In a robot's wrist, a short shaft takes a belt pulley's torque to a small bevel pinion. Measure along the shaft from the point where the bevel axes cross; the pulley is on the plus side.

- Inner bearing, 6 × 15 × 5 mm: from −20.3 to −15.3, already pressed into the housing. The shaft enters it blind, and no force may pass through its balls.
- Bevel pinion: 8 mm bore, hub ending at 21.2, held by a 2.5 mm cross pin at 18.5.
- Outer bearing, 10 × 26 × 8 mm: from 21.2 to 29.2. It locates the shaft.
- Pulley: 10 mm bore, 12 mm wide, centred at 37.7, with a 3 × 3 × 10 mm key.

Peak torque is 3 N m, reversing, at up to 1,120 rpm, in grease. 1,000 a year.

The neighbours' bores grow toward the pulley: 6, 8 and 10 mm. A plain stepped shaft therefore takes the pinion from its nose and the pulley from the other end. It is 63.7 mm long, turned from quenched and tempered 42CrMo4 bar, so no hardening follows to bend it. The keyway is milled and the pin hole drilled.

The nose is 5.98 mm, a sliding fit in the inner bearing. Its shoulder stops 0.5 mm short of that bearing, so only the outer one locates the shaft and pushing it home loads no balls.

The weakest section is the 8 mm part at the cross hole. Its torsion modulus is about 101 − 27 = 74 mm³, so 3 N m gives 41 MPa before the hole's stress concentration. The tempered steel leaves ample room for that and for reversing. The keyway is 1.8 mm deep and as long as the key, which keeps the key from wandering.

The model, in CadQuery:

```python
"""J6 cross shaft."""

import cadquery as cq

KEYS = {8: (2, 1.2), 10: (3, 1.8), 11: (4, 2.5)}  # DIN 6885, by shaft: side of the key, depth in the shaft
PARALLEL_KEY_L = 10
PULLEY_W = 12
SPUR_M = 0.8
PINION_Z = 16
RING_Z = 96
PINION_Y = -SPUR_M * (PINION_Z + RING_Z) / 2
BELT_Y = 82.5
HEAD = 61
NOSE_SEAT = -24.5
BEVEL_BORE = 8
BEVEL_PIN = 2.5

CROSS_BEARING = 5
APEX, NOSE_END, CROSS_PULLEY = HEAD + PINION_Y, PINION_Y - NOSE_SEAT, BELT_Y + PINION_Y
CROSS_PIN = 18.5
NOSE_JOURNAL = 5.98  # f7: it slides into the inner bearing, so that the outer bearing alone locates the shaft
CROSS_D = 10
EDGE = 0.3


def journal(d, start, end):
    return cq.Workplane("XY", origin=(0, 0, start)).circle(d / 2).extrude(end - start)


nose = journal(NOSE_JOURNAL, NOSE_END + 0.3, NOSE_END + 5.5).faces("<Z").edges().chamfer(EDGE)
bevel_seat = journal(BEVEL_BORE, NOSE_END + 5.5, APEX + CROSS_BEARING).faces("<Z").edges().chamfer(EDGE)
pulley_seat = journal(CROSS_D, APEX + CROSS_BEARING, CROSS_PULLEY + PULLEY_W / 2).edges("%CIRCLE").chamfer(EDGE)

pin = cq.Workplane("YZ", origin=(0, 0, CROSS_PIN)).circle(BEVEL_PIN / 2).extrude(BEVEL_BORE, both=True)

key_w, key_depth = KEYS[CROSS_D]
keyway = (
    cq.Workplane("YZ", origin=(CROSS_D / 2, 0, CROSS_PULLEY))
    .slot2D(PARALLEL_KEY_L, key_w, 90)
    .extrude(-key_depth)
)

result = nose.union(bevel_seat).union(pulley_seat).cut(pin).cut(keyway)
```
